- Closes the edge of a welding cart's deck at the front and both sides, so that no foot or cable catches on the underframe. The rear stays open.
- It hangs from the underside of the deck plate, which is the datum. The plate is 630 mm wide and 978 mm long, with front corners of radius 150 mm; the skirt's outside follows that edge.
- The rear cross member of the underframe ends 311 mm either side of the centre line and has to fit between the skirt's sides.
- Castors swivel out beneath it. Everything that turns stays at least 59 mm below the datum.
- It takes knocks from door posts while a 170 kg cart is pushed through. 300 a year.

A single strip can run round all three sides, so the corners need no vertical welds where the knocks land. It is laser cut from 3.04 mm S235 and formed with two large bends of 146.96 mm inside radius. The outside then comes to 150 mm, flush with the deck's corners.

The strip is 45.2 mm deep. That leaves at least 13 mm above everything that swivels, so the castors turn freely under it.

Between the sides there are 623.9 mm, about 1 mm more at each end than the rear cross member needs. The two therefore go together without springing the skirt apart. The strip has no holes or flanges: its top edge is welded to the deck, and the whole is powder coated afterwards.

The part in CadQuery (millimetres):

```python
"""Skirt."""

import cadquery as cq

CART_W, DECK_FRONT, DECK_CORNER, DECK_DEPTH = 630, -138, 150, 50
CAB_BACK = 840
DECK_T = 4.76
SKIRT_T = 3.04

LENGTH = CAB_BACK - DECK_FRONT
HEIGHT = DECK_DEPTH - DECK_T

r = DECK_CORNER - SKIRT_T
inside = (
    cq.Workplane("XY", origin=(DECK_FRONT + SKIRT_T, 0, -HEIGHT))
    .box(LENGTH - SKIRT_T, CART_W - 2 * SKIRT_T, HEIGHT, centered=(False, True, False))
    .edges("|Z and <X")
    .fillet(r)
)
skirt = (
    cq.Workplane("XY", origin=(DECK_FRONT, 0, -HEIGHT))
    .box(LENGTH, CART_W, HEIGHT, centered=(False, True, False))
    .edges("|Z and <X")
    .fillet(r + SKIRT_T)
    .cut(inside)
)

result = skirt
```
